The navigation scanner of a driverless truck sits on top of a tubular arch, about 2 m above the floor. It must be set level once and stay so. This part is the fixed base under its levelling screws.

- Arch: a level steel tube 45 mm in diameter, straight for 220. The part is centred on top of it.
- Four upright M5 levelling screws, 120 apart along the tube and 80 across it, each with a nut above and a nut below this part. A fitter must reach the lower nuts with a spanner.
- Scanner and its plate weigh 1.3 kg.
- Indoors, in fibre dust; painted with the arch.
- One per truck, 200 a year.

Only 13 N rests here, so a plain flat sheet is enough. I take 4 mm S235, laser-cut and welded to the top of the tube. Even with the whole weight on one pair of screws, 40 from the tube's centre, the bending stress is only 13 x 40 / 363 = 1.4 MPa.

The sheet is 136 x 110 with R6 corners, which leaves 8 and 15 mm from the screw centres to the edges. The holes are 5.5, so the M5 screws can lean slightly while the scanner is levelled. They lie 40 from the tube's centre, well outside its 22.5 radius, and the lower nuts stay open to a spanner. No bends, no threads.

The part in OpenSCAD (millimetres):

```openscad
// Scanner table.

$fn = 96;

TABLE_L = 136;
TABLE_W = 110;
TABLE_T = 4;
TABLE_R = 6;
TABLE_PITCH = [120, 80];
SIDES = [-1, 1];
CLEAR_5 = 5.5;

// The corners of a rectangle about x, y.
function grid(dx, dy, x = 0, y = 0) =
    [for (i = SIDES, k = SIDES) [x + i * dx / 2, y + k * dy / 2]];

// Round holes in the plate's profile.
module holes(d, points) {
    for (p = points)
        translate(p)
            circle(d = d);
}

linear_extrude(TABLE_T)
    difference() {
        offset(r = TABLE_R)
            square([TABLE_L - 2 * TABLE_R, TABLE_W - 2 * TABLE_R], center = true);
        holes(CLEAR_5, grid(TABLE_PITCH[0], TABLE_PITCH[1]));
    }
```
